Each of a vehicle's two underwater lamps needs a housing. It holds an LED board that gives off about 10 W and keeps out sea water at 3 MPa.

Datum: centre of the front face, where the window lies.
- Board with round ends, 17 × 45 and 1.6 thick, fixed by M2 screws 19 above and below centre. Its back must lie on metal.
- Flat window, 8 thick, under a 2 mm frame; M3 × 16 screws at 10.5 to the sides and 26.5 up and down. Face O-ring of 1.5 cord.
- Cable penetrator M10 × 1, thread 8 long, from behind on the axis.
- The vehicle's side plate, 12 thick, lies flat against one side, 15 from the axis; M4 × 20 screws come through it, 17 behind the front face and 15 above and below centre.
- 60 a year.

With 10 W on a small board, the housing is the heat sink: a block of 6061-T6, 30 × 62 × 26, milled in three set-ups and hard anodised. The board lies on the pocket's floor, and the water cools the outside.

The pocket is 18 × 46 and 10 deep, with full round ends. A cutter makes that shape directly, and it leaves the block's four corners solid. The window's M3 screws go there, outside the O-ring, so they need no seals of their own. The groove is 1.15 deep for a 1.5 cord, a squeeze of about a quarter.

Behind the pocket remain 16 mm. They take the M10 thread for the penetrator and the two M4 threads in the side, 17 behind the face and so clear of the pocket. Each M4 screw reaches 8 in; the threads are 9.2 deep.

The thick floor and walls carry 3 MPa easily; heat and threads set the size, not pressure.

The part in build123d (millimetres):

```python
"""Lamp body. The light leaves along +z."""

from build123d import *

LAMP = (30, 62, 26)
LAMP_POCKET = (18, 46, 10)
LAMP_SCREWS = [(x, y) for x in (-10.5, 10.5) for y in (-26.5, 26.5)]
LAMP_MOUNT = (15, 17)
LAMP_BOARD_SCREW = 19
RING_STEP = 1.15  # depth for an O-ring of 1.5 between two faces
PITCH = {2: 0.4, 3: 0.5, 4: 0.7, 5: 0.8, 6: 1, 8: 1.25, 10: 1}  # M10 x 1 for penetrators
DOWN = (Align.CENTER, Align.CENTER, Align.MAX)
FLIP = Rot(180, 0, 0)


def at(origin, z=(0, 0, 1), x=None):
    """A place by its origin and the way its z axis points."""
    return Plane(origin, x_dir=x, z_dir=z).location


def drilled(d, depth):
    Cylinder(d / 2, depth, align=DOWN, mode=Mode.SUBTRACT)


def tapped(m, depth):
    """A blind thread, with its core hole two pitches deeper."""
    drilled(m, depth)
    drilled(round(m - PITCH[m], 2), depth + 2 * PITCH[m])


def lamp_plate(thickness, z=0):
    with BuildPart() as plate:
        with BuildSketch(Plane.XY.offset(z)):
            RectangleRounded(LAMP[0], LAMP[1], 4)
        extrude(amount=thickness)
    return plate.part


w, h, depth = LAMP_POCKET
with BuildPart() as body:
    add(lamp_plate(LAMP[2], -LAMP[2]))
    with BuildSketch():
        SlotOverall(h, w, rotation=90)
    extrude(amount=-depth, mode=Mode.SUBTRACT)
    with BuildSketch():  # O-ring groove
        SlotOverall(h + 6.4, w + 6.4, rotation=90)
        SlotOverall(h + 2, w + 2, rotation=90, mode=Mode.SUBTRACT)
    extrude(amount=-RING_STEP, mode=Mode.SUBTRACT)
    with Locations(*LAMP_SCREWS):
        tapped(3, 7)
    with Locations((0, -LAMP_BOARD_SCREW, -depth), (0, LAMP_BOARD_SCREW, -depth)):
        tapped(2, 5.2)
    with Locations(Pos(0, 0, -LAMP[2]) * FLIP):
        tapped(10, 10)  # M10 x 1
        drilled(9, LAMP[2] - depth)
    with Locations(*[at((LAMP[0] / 2, s * LAMP_MOUNT[0], -LAMP_MOUNT[1]), (1, 0, 0)) for s in (-1, 1)]):
        tapped(4, 9.2)

result = body.part
```
